All positions are from the ball plane, on the shaft axis.

- Carries the shaft load from the balls into the housing, swivels there by 2 degrees each way, and must stay at the angle where it is set.
- Housing seat: hollow sphere 61.99 mm in diameter, 18 mm wide, with a grease groove 3 mm wide centred at -5.25. Grease must get from it to the balls.
- Nine 9.525 mm balls on a 46 mm pitch circle, radial play 0.032 mm. Their cage is 51.6 mm across.
- Each side takes a flat washer, 54.8 mm by 0.4 thick, with its inner face at 6.85. A sheet shield lies on it, and its rim is rolled out to 55.7 mm, between 7.25 and 8.75, to stay in for good.
- Load 11.3 kN toward the base, so 5 × 11.3/9 = 6.3 kN on the lowest ball.
- 50,000 a year.

A 6.3 kN ball load on a small contact calls for through-hardened bearing steel. The ring is turned from a forged blank, drilled while soft, hardened, then ground on sphere and raceway.

The sphere is 62.00 mm, a hair over the seat, so friction holds the angle. The raceway radius is 4.95 mm, 0.52 of the ball, and 3.2 mm of steel remains behind its deepest point. Shoulders of 52.4 mm clear the cage by 0.4 mm all round.

Each end has a 55 mm seat with its floor at 6.85, which gives the washer a steel ledge. Above it an undercut of 55.7 mm, with its outer flank at 40 degrees to the axis, catches the shield's rolled rim.

Two opposite 1.5 mm holes at -5.25 bring in the grease. They just fit there, with about 0.85 mm of steel on either side, to the raceway and to the washer's seat. The ring goes in with them level with the shaft, away from the load.

The part in OpenSCAD (millimetres):

```openscad
// Outer ring.

$fn = 180;

SPHERE_D = 62;
GROOVE_Y = 5.25;
BALL_D = 9.525;
PITCH_D = 46;
RACE_R = 4.95;
RADIAL_PLAY = 0.032;  // clearance group 3, 0.023 to 0.041, set by the choice of ball grade
OUTER_W = 18;
SHOULDER_D = 52.4;
SEAT_D = 55;  // seal seat
SEAT_Z = 6.85;
UNDERCUT_D = 55.7;
UNDERCUT_ANGLE = 40;
OIL_D = 1.5;  // grease holes; they lie level with the shaft, away from a downward load
OIL_Z = -GROOVE_Y;
CHAMFER = 0.4;
OUTER_RACE = (PITCH_D + BALL_D) / 2 + RADIAL_PLAY / 4 - RACE_R;
SHEET_T = 0.4;
CURL_R = 0.75;
TROUGH_Z = SEAT_Z + SHEET_T;  // the shield clamps the washer on the floor of the seat
ARC_STEPS = 24;

// Radius of a sphere at z from the ball plane.
function sphere_r(z, d = SPHERE_D) = sqrt(d * d / 4 - z * z);

// Corners of the seal seat from its floor to its mouth; the undercut's outer cone lies on the shield's curl.
function seal_seat() =
    let (
        a = UNDERCUT_ANGLE,
        seat = SEAT_D / 2,
        undercut = UNDERCUT_D / 2,
        top = TROUGH_Z + CURL_R + CURL_R * tan(a / 2)
    )
    [
        [SHOULDER_D / 2, SEAT_Z],
        [seat, SEAT_Z],
        [seat, TROUGH_Z],
        [undercut, TROUGH_Z + undercut - seat],
        [undercut, top],
        [seat, top + (undercut - seat) / tan(a)]
    ];

half = OUTER_W / 2;
corner = [sphere_r(half - CHAMFER), half - CHAMFER];

module ring_profile() {
    upper = concat(seal_seat(), [[SEAT_D / 2, half], [corner[0] - CHAMFER, half]]);
    lower = [for (i = [len(upper) - 1 : -1 : 0]) [upper[i][0], -upper[i][1]]];
    end = atan2(corner[1], corner[0]);
    arc = [
        for (i = [0 : ARC_STEPS])
            let (a = end * (1 - 2 * i / ARC_STEPS))
            SPHERE_D / 2 * [cos(a), sin(a)]
    ];

    difference() {
        polygon(concat(upper, arc, lower));
        translate([OUTER_RACE, 0])
            circle(r = RACE_R);
    }
}

difference() {
    rotate_extrude()
        ring_profile();
    translate([0, 0, OIL_Z])
        rotate([0, 90, 0])
            cylinder(d = OIL_D, h = SPHERE_D, center = true);
}
```
